A gearbox has to stand off a machine's side bracket, in line with the shaft that it drives, with the coupling between them. This part joins the two.

Datum is the bracket's outer face. The bracket has a 64 bore, of which you may use 4.5 in depth, and M6 threads on a 76 circle at 45° to the horizontal. A 1.5 mm wall with a 90 hole lies on the same face.

The driven shaft is 25 thick up to 11.5 from the face, then 14 thick up to 28. A 25 x 40 x 7 lip seal must keep chamber moisture off the coupling. The gearbox has a 40 x 3 pilot, four M5 threads on a 52 circle and a 14 shaft reaching 35. The shafts' ends stay 2 apart. The coupling is 32 across and 35 long. Its clamp screw on the driven shaft lies 18 from the datum and is tightened last.

Peak torque is 24 N m. Forty a year.

The shafts set the length: 28 + 2 + 35 = 65 mm from bracket to gearbox. Alignment matters most, so I turn the part from 6061 with one 40 mm bore right through. The bore takes the gearbox's pilot at one end and the lip seal at the other, and leaves 4 mm round the coupling. A 4 mm spigot centres it in the bracket.

The 88 mm flange fits the wall's 90 mm hole. It takes four M6 screws on the 76 mm circle, and 24 N m puts only about 160 N on each.

The gearbox's M5 screws run lengthwise in the 12 mm wall, between the flange screws. They are counterbored 26 mm deep from the bracket end, so that 50 mm screws reach 7 mm into the gearbox. The counterbores leave only 1.25 mm of wall on either side, which I accept because the heads bear on full metal deeper in.

A 14 mm hole, 18 mm from the bracket, lets a key reach the coupling's screw after assembly.

CAD program (FreeCAD, mm):

```python
"""Lantern."""

import math
import FreeCAD as App
import Part
from FreeCAD import Vector

UP = Vector(0, 0, 1)
DOWN = Vector(0, 0, -1)
CLEAR = {3: 3.4, 4: 4.5, 5: 5.5, 6: 6.6, 8: 9, 10: 11, 12: 13.5, 16: 16.5, 22: 22.3}
LEAD_IN = 0.5
SLIP = 0.04
HALF_W = 600
GEARBOX_PILOT = 40
GEARBOX_CIRCLE = 52
GEARBOX_REACH = 35
HUB_PILOT = 64
HUB_SPIGOT = 4
HUB_FLANGE = 88
HUB_FLANGE_T = 8
HUB_CIRCLE = 76
LANTERN_L, LANTERN_SEAT = 65, 43
Y_COUPLING_X = HALF_W + LANTERN_L - GEARBOX_REACH


def circle_of(diameter, count, start=0, z=0):
    turns = [math.radians(start + 360 * k / count) for k in range(count)]
    return [Vector(diameter / 2 * math.cos(t), diameter / 2 * math.sin(t), z) for t in turns]


def drill(shape, points, way, d, depth):
    """Holes into the face that looks along way."""
    return shape.cut([Part.makeCylinder(d / 2, depth, p, way * -1) for p in points])


def half_section():
    """Half of the turned piece, with its outer corners chamfered."""
    bore = GEARBOX_PILOT / 2
    spigot = (HUB_PILOT - SLIP) / 2
    flange = HUB_FLANGE / 2
    body = HUB_PILOT / 2
    corners = [
        (bore + LEAD_IN, -HUB_SPIGOT),
        (spigot - LEAD_IN, -HUB_SPIGOT),
        (spigot, -HUB_SPIGOT + LEAD_IN),
        (spigot, 0),
        (flange - LEAD_IN, 0),
        (flange, LEAD_IN),
        (flange, HUB_FLANGE_T - LEAD_IN),
        (flange - LEAD_IN, HUB_FLANGE_T),
        (body, HUB_FLANGE_T),
        (body, LANTERN_L - LEAD_IN),
        (body - LEAD_IN, LANTERN_L),
        (bore + LEAD_IN, LANTERN_L),
        (bore, LANTERN_L - LEAD_IN),
        (bore, -HUB_SPIGOT + LEAD_IN),
    ]
    points = [Vector(x, 0, z) for x, z in corners]
    return Part.Face(Part.makePolygon(points + points[:1]))


lantern = half_section().revolve(Vector(0, 0, 0), UP, 360)
lantern = drill(lantern, circle_of(HUB_CIRCLE, 4, 45, HUB_FLANGE_T), UP, CLEAR[6], HUB_FLANGE_T)
lantern = drill(lantern, circle_of(GEARBOX_CIRCLE, 4, 0, -HUB_SPIGOT), DOWN, CLEAR[5], LANTERN_L + HUB_SPIGOT)
lantern = drill(lantern, circle_of(GEARBOX_CIRCLE, 4, 0, -HUB_SPIGOT), DOWN, 9.5, LANTERN_L + HUB_SPIGOT - LANTERN_SEAT)
key_way = Vector(1, 1, 0)
# lets a key reach the coupling's screw
lantern = lantern.cut(Part.makeCylinder(7, HUB_PILOT, Vector(0, 0, Y_COUPLING_X - HALF_W - 12), key_way))

result = lantern.removeSplitter()
Part.show(result)
```
